The canopy of a dump body ends at the front in an upright, arched plate, the fascia. Its lower edge is free and would flap and dent when rock hits it. It needs stiffening.

Datum: the arch's centre, on the truck's centre line, and the fascia's rear face.
- Fascia: 12.7 plate, 330 deep; its lower edge has a radius of 12,000 and runs 4,160 to each side of the centre line.
- Canopy skin: radius 12,110; it runs back from the fascia's rear face, to which it is welded 110 above the lower edge.
- The canopy's first arch stands 740 behind the fascia.
- Loads come mainly from front and rear: knocks by rock and shovel, and shaking on the road.
- Stiffen the edge over nearly its whole length with equal pieces, 450 a year in all.

Knocks from the front bend the fascia about its thin direction, where 330 x 12.7 plate has a second moment of only 56,000 mm4. A flange that runs back from the lower edge works on its full width. At 300 x 9.53 it adds 9.53 x 300^3/12 = 21 million mm4, almost 400 times as much.

So each piece is a strip of 9.5 structural steel, 300 wide, welded by its front edge to the fascia. Wear plate isn't needed, as no load slides over it.

The strip follows the edge's 12,000 radius. Over one piece the arc rises 83, but a flat strip can be pulled into place with clamps: about 400 N at each end is enough, and the bend stresses it to 210,000 x 9.53/(2 x 12,000) = 83 MPa, far below the steel's yield of 355. So it needs no rolling.

Each piece spans 13.5 degrees, 2,827 along the arc. Three end to end reach 4,153 to each side, within 7 of the edge's ends. The flange's top stays 100 below the canopy skin. That slot is 300 deep, too tight to work a torch at the seam, so the flange is welded from below, where it lies flush with the fascia's edge. Its front edge is drawn square and must be bevelled 6 x 45 deg on the underside before welding. Its rear edge is 440 short of the first arch.

CAD program (FreeCAD, mm):

```python
"""Fascia soffit: the flange on the fascia's lower edge, drawn as the middle piece.

The origin is the middle of the lower face at the rear edge, 12,000 above the arch's centre.
y runs up and z forward; the fascia's rear face is at z = 300.
"""

import math
import FreeCAD as App
import Part
from FreeCAD import Vector


def sin(a):
    return math.sin(math.radians(a))


def cos(a):
    return math.cos(math.radians(a))


T10 = 9.53
FASCIA_R = (12000, 12330)


def arc(radius, a, b):
    """An arc about the origin; angles run clockwise from the top."""
    return Part.Arc(*[Vector(radius * sin(angle), radius * cos(angle), 0) for angle in (a, (a + b) / 2, b)])


lower = arc(FASCIA_R[0], -6.75, 6.75)
upper = arc(FASCIA_R[0] + T10, 6.75, -6.75)
section = Part.Wire([
    lower.toShape(),
    Part.LineSegment(lower.EndPoint, upper.StartPoint).toShape(),
    upper.toShape(),
    Part.LineSegment(upper.EndPoint, lower.StartPoint).toShape(),
])

piece = Part.Face(section).extrude(Vector(0, 0, 300))
result = piece.translated(Vector(0, -FASCIA_R[0], 0))
Part.show(result)
```
